Design the fixed stub on which the left side of a tilting camera housing turns. Distances run outwards from the housing's side.

- Bearing: bore 17 mm, 0 to 5 mm.
- Seal sleeve: stainless, bore 17 mm, bonded on from 5 to 11.3 mm.
- The turning hub round both is 45 mm across and ends at 11 mm.
- Upright: inner face at 14 mm, 5 mm thick, with a vertical slot 12.1 mm wide. A clamp washer lies 1.5 mm deep in its outer face and is drawn in by an M4 x 12 countersunk screw. Slackened, the stub slides up and down but must not turn.
- Angle sensor: it reads a 6 x 2.5 mm round magnet on the axis; the board's face is 22.4 mm inside.

Allow 100 N at the bearing for knocks. Sea water outside, dry inside. One per vehicle, 40 a year.

The seal runs on the stainless sleeve, so the stub itself needs no hard surface. I turn it from 6061-T6 and anodise it.

A 17 mm seat carries bearing and sleeve. Inside, a 10 mm nose reaches to 19.5 mm and holds the magnet in a 6.1 mm pocket, 2.9 mm from the board's face.

Outside the sleeve the stub widens to a 45 mm disc, 0.3 mm clear of the hub. It covers the seal and gives a broad face to clamp against the upright.

The neck in the slot is 16 mm round with two flats 12 mm apart, so it slides but can't turn. It ends 0.3 mm below the washer, which therefore clamps the upright and not the neck. An M4 thread 10 mm deep takes the screw.

A knock of 100 N acts 11.5 mm from the upright. Counted as a 12 mm round with the 4 mm hole, the neck sees 1,150 / 168 = 7 MPa.

CAD program (CadQuery, mm):

```python
"""Left axle."""

import math
import cadquery as cq

PITCH = {1.6: 0.35, 2: 0.4, 2.5: 0.45, 3: 0.5, 4: 0.7, 5: 0.8, 6: 1, 8: 1.25}  # ISO 261 coarse
B6803 = (17, 26, 5)
TILT_SEAL = (22, 30, 6)
LEAD = 0.3
POINT = math.tan(math.radians(20))  # 140 degree drill point
UPRIGHT_X = 74.5
UPRIGHT_T = 5
UPRIGHT_R = 21.5
LEFT_NECK = (16, 12)
WASHER_SINK = 1.5
HEAD_W = 121
HUB_D = 45
UPRIGHT_Z = UPRIGHT_X - HEAD_W / 2
SENSOR_Z = -19.5


def tap_drill(m):
    core = m - PITCH[m]
    return round(core, 2 if core <= 3 else 1)


def tapped(body, z, m, depth):
    """Blind threads, drilled two pitches deeper."""
    r = tap_drill(m) / 2
    end = z - depth - 2 * PITCH[m]
    drill = (
        cq.Workplane("XZ")
        .polyline([(0, z), (m / 2, z), (m / 2, z - depth), (r, z - depth), (r, end), (0, end - POINT * r)])
        .close()
        .revolve(360, (0, 0), (0, 1))
    )
    return body.cut(drill)


SEAL_SEAT_Z = B6803[2]
COLLAR_Z = SEAL_SEAT_Z + TILT_SEAL[2] + 0.3
LEFT_NECK_END = UPRIGHT_Z + UPRIGHT_T - WASHER_SINK - 0.3
SENSOR_SEAT, LEFT_AXLE_THREAD = (6.1, 2.5), 10
LEFT_AXLE = [
    (0, SENSOR_Z),
    (5 - LEAD, SENSOR_Z),
    (5, SENSOR_Z + LEAD),
    (5, -1),
    (B6803[0] / 2 - LEAD, -1),
    (B6803[0] / 2, -1 + LEAD),
    (B6803[0] / 2, COLLAR_Z),
    (HUB_D / 2, COLLAR_Z),
    (HUB_D / 2, COLLAR_Z + 0.5),
    (UPRIGHT_R, UPRIGHT_Z),
    (LEFT_NECK[0] / 2, UPRIGHT_Z),
    (LEFT_NECK[0] / 2, LEFT_NECK_END),
    (0, LEFT_NECK_END),
]

axle = cq.Workplane("XZ").polyline(LEFT_AXLE).close().revolve(360, (0, 0), (0, 1))

sensor_seat = (
    cq.Workplane("XY", origin=(0, 0, SENSOR_Z))
    .circle(SENSOR_SEAT[0] / 2)
    .extrude(SENSOR_SEAT[1])
)
axle = axle.cut(sensor_seat)

flats = (
    cq.Workplane("XY", origin=(0, 0, UPRIGHT_Z))
    .pushPoints([(side * (LEFT_NECK[1] / 2 + 5), 0) for side in (-1, 1)])
    .rect(10, 40)
    .extrude(LEFT_NECK_END - UPRIGHT_Z)
)
axle = axle.cut(flats)

result = tapped(axle, LEFT_NECK_END, 4, LEFT_AXLE_THREAD)
```
